Three identical servo motors drive the waist and shoulders of a robot. Please design the pinion that goes on each: 4,500 a year.

The motor gives 4 N·m continuously and about 8 N·m at its peak, at 2,500 rpm, reversing. Its shaft nose is 20 mm across and ends 14 mm in front of the mounting flange. The nose has a 9 mm bore, 28 mm deep, and a 4 mm cross hole 4.5 mm from its end. The motor's bearings must not be hammered or pressed on.

The mating wheel has module 1, 145 teeth, 25° and shift −0.25. Its teeth lie 15 to 27 mm in front of the flange, at 78 mm centre distance. The pinion enters with the motor through a 25 mm hole. It runs in oil. Our shop hardens teeth but cannot grind them.

Module 1 and 78 mm between centres leave 11 teeth. At 25° a plain gear is undercut below 2/sin² 25° = 11.2 teeth, so a shift of +0.25 clears the roots and also matches the wheel. The teeth are 14 mm wide, 1 mm beyond the wheel at each end.

The pinion is one piece with its shank, turned, hobbed and case-hardened in 16MnCr5. The shank is 8.975 mm across, just under the 9.0 mm root circle, so the hob can run out over it. It is 26 mm long and ends 2 mm short of the bore's bottom, so the toothed part seats on the nose.

A press fit would load the motor's bearings. The ground shank slides in with retaining compound instead, and a 4 mm pin through the cross hole carries the torque: at 8 N·m each side of the pin takes 8/0.009 = 890 N. The flanks are cut 0.03 mm thin, half of the mesh's backlash.

The part in FreeCAD (millimetres):

```python
"""Main pinion. The motor's mounting flange lies at z = 0, and what is in front of it has negative z."""

import math

import FreeCAD as App
import Part
from FreeCAD import Vector

SMALL_BOND = 0.025
LEAD_IN = 0.5
BACKLASH = 0.06  # of a mesh; half comes off each wheel

# Motor
NOSE_LENGTH = 14
SHANK = 9
PIN = 4

# Motor pinion
MODULE = 1
TEETH = 11
SHIFT = 0.25
START = -28
END = -14
ANGLE = 25

SHANK_END = 12


def polar(radius, angle):
    return Vector(radius * math.cos(math.radians(angle)), radius * math.sin(math.radians(angle)), START)


def involute(angle):
    return math.tan(angle) - angle


def hob():
    """The involute teeth of the pinion; one stands on +x."""
    m, z, alpha = MODULE, TEETH, math.radians(ANGLE)
    base, root, top = m * z / 2 * math.cos(alpha), m * (z / 2 - 1.25 + SHIFT), m * (z + 2 + 2 * SHIFT) / 2
    half = (m * (math.pi / 2 + 2 * SHIFT * math.tan(alpha)) - BACKLASH / 2) / (m * z) + involute(alpha)
    low = max(base, root)
    radii = [low + (top - low) * share for share in (0, 0.1, 0.3, 0.62, 1)]
    flank = [(r, math.degrees(half - involute(math.acos(min(1, base / r))))) for r in radii]
    edges = []
    for k in range(z):
        middle, following = 360 * k / z, 360 * (k + 1) / z
        for side in (-1, 1):
            for arc in (flank[:3], flank[2:]):
                edges.append(Part.Arc(*[polar(r, middle + side * angle) for r, angle in arc]).toShape())
        edges.append(Part.LineSegment(polar(top, middle - flank[-1][1]), polar(top, middle + flank[-1][1])).toShape())
        ends = polar(low, middle + flank[0][1]), polar(low, following - flank[0][1])
        edges.append(Part.Arc(ends[0], polar(root, (middle + following) / 2), ends[1]).toShape())
    outline = Part.Wire(Part.sortEdges(edges)[0])
    return Part.Face(outline).extrude(Vector(0, 0, END - START))


gear = hob()

shank = Part.makeCylinder((SHANK - SMALL_BOND) / 2, SHANK_END - END, Vector(0, 0, END))
shank = shank.makeChamfer(LEAD_IN, [e for e in shank.Edges if e.CenterOfMass.z > SHANK_END - 0.01])

# cross pin
cross_hole = Part.makeCylinder(
    PIN / 2,
    SHANK + 1,
    Vector(-(SHANK + 1) / 2, 0, PIN - NOSE_LENGTH + 0.5),
    Vector(1, 0, 0),
)

result = gear.fuse(shank.cut(cross_hole))
Part.show(result)
```
